A long ball screw stands still while its nut turns. Design the bracket that holds one end.

The screw's journal is 30 mm in diameter with an 8 mm wide key, and its axis runs parallel to a vertical mounting face, 124 mm from it. A 2 mm shim, ground at assembly until the screw lines up, lies between face and bracket, so the axis is 122 mm from the bracket's underside. A locknut, 45 mm across, bears on the bracket's outer end face and keeps the screw stretched. Covers begin 190 mm from the mounting face.

The nut pushes along the screw with up to 5.1 kN either way and tries to turn it with 38 N m. At assembly the bracket must shift about 1 mm in any direction along its face, until the screw lines up, and then never move again. Four per machine, 48 a year.

Thrust acts 122 mm off the foot's underside, so the bracket is a stout column on a wide foot, milled from one piece of S235 and blackened. A weld at the root would sit where the bending is greatest.

The column is 60 mm long by 70 wide. At its root the thrust gives 5120 x 97 / 42,000 = 12 MPa. The screw's stretch adds to it, and must at least equal the thrust, or the locknut would lift when the nut pushes close by. With a stretch of 5120 N the root sees 24 MPa, and 10 mm fillets ease the corner. The low stress is welcome, because stiffness here is stiffness of the axis.

The foot is 140 x 70 x 25. Four M12 screws pass through 14 mm holes, which give the 1 mm of shift. Two 8 mm dowels then fix the position; their holes are carried on into the mounting face once the screw lies true. The inner one lies under the 40 mm screw, with 77 mm free above the foot, so it takes an angle drill and a cut-down reamer. The bore is 30 with a broached keyway through its full length, and 20 mm of metal remains on either side.

The part in FreeCAD (millimetres):

```python
"""Screw anchor."""

import math

import FreeCAD as App
import Part
from FreeCAD import Vector

NX = Vector(-1, 0, 0)


def grid(first, second):
    return [(a, b) for a in first for b in second]


def pair(half, middle=0):
    return (middle - half, middle + half)


T16 = 15.88
LEAD_IN = 0.5
SKIM = 2  # milled off the carriage's plate, where the nut's housing is screwed on
CORE, CORE_U = (100, 300, 8, 16), 1985
CORE_FACE_U = CORE_U + CORE[0] / 2
BLOCK_30 = (60, 97, 45, 6, 40, 8, 12)
Y_PAD = 15
BED = 3
Y_RAIL_U = CORE_FACE_U + Y_PAD + BED
Y_BLOCK_U = Y_RAIL_U + BLOCK_30[2]
Y_PLATE_OUT_U = Y_BLOCK_U + T16  # outer face of the carriage's plate, which is T16 thick at its guide blocks
HOUSING_U = Y_PLATE_OUT_U - SKIM
JOURNAL = 30
HOUSING_WIDTH = 126
Y_SCREW_U = HOUSING_U + HOUSING_WIDTH / 2
ANCHOR_BASE = (140, 25)
ANCHOR_COLUMN = 60
ANCHOR_WIDTH = 70
ANCHOR_SHIM, ANCHOR_HOLE = 2, 14  # the shim is ground, and the anchor shifted in its holes, until the screw lies in line with its nut; then it is dowelled
ANCHOR_U = CORE_FACE_U + T16 + ANCHOR_SHIM
ANCHOR_REACH = Y_SCREW_U - ANCHOR_U
ANCHOR_SCREWS, ANCHOR_DOWELS = grid(pair(54), pair(20)), grid(pair(54), [0])
KEY_8, KEYWAY_TOP = (8, 7, 40), JOURNAL / 2 + 3.3


def block(x, y, z):
    return Part.makeBox(x[1] - x[0], y[1] - y[0], z[1] - z[0], Vector(x[0], y[0], z[0]))


def pierce(shape, d, spots):
    """Holes right through, square to the XZ plane."""
    return shape.cut([Part.makeCylinder(d / 2, top, Vector(x, 0, z), Vector(0, 1, 0)) for x, z in spots])


def seat(shape, d, point, way, depth):
    """A bored seat with its lead-in."""
    shape = shape.cut(Part.makeCylinder(d / 2, depth, point, way))
    return shape.cut(Part.makeCone(d / 2 + LEAD_IN, d / 2, LEAD_IN, point, way))


base, column, top, root = ANCHOR_BASE[0] / 2, ANCHOR_COLUMN / 2, ANCHOR_REACH + ANCHOR_WIDTH / 2, ANCHOR_BASE[1]
back = -ANCHOR_WIDTH / 2
fillet = 10
middle = fillet * (1 - math.sqrt(0.5))  # from the corner's sides to the middle of its arc

right = Part.Arc(
    Vector(column + fillet, root, back),
    Vector(column + middle, root + middle, back),
    Vector(column, root + fillet, back),
).toShape()
left = Part.Arc(
    Vector(-column, root + fillet, back),
    Vector(-column - middle, root + middle, back),
    Vector(-column - fillet, root, back),
).toShape()
upper = Part.makePolygon([
    Vector(column, root + fillet, back),
    Vector(column, top, back),
    Vector(-column, top, back),
    Vector(-column, root + fillet, back),
])
lower = Part.makePolygon([
    Vector(-column - fillet, root, back),
    Vector(-base, root, back),
    Vector(-base, 0, back),
    Vector(base, 0, back),
    Vector(base, root, back),
    Vector(column + fillet, root, back),
])
side = Part.Face(Part.Wire([right] + upper.Edges + [left] + lower.Edges))

part = side.extrude(Vector(0, 0, ANCHOR_WIDTH))
part = pierce(part, ANCHOR_HOLE, ANCHOR_SCREWS)
part = pierce(part, 8, ANCHOR_DOWELS)
part = seat(part, JOURNAL, Vector(column, ANCHOR_REACH, 0), NX, ANCHOR_COLUMN)
part = part.cut(block(pair(column), (ANCHOR_REACH, ANCHOR_REACH + KEYWAY_TOP), pair(KEY_8[0] / 2)))  # keyway to DIN 6885

result = part.removeSplitter()
Part.show(result)
```
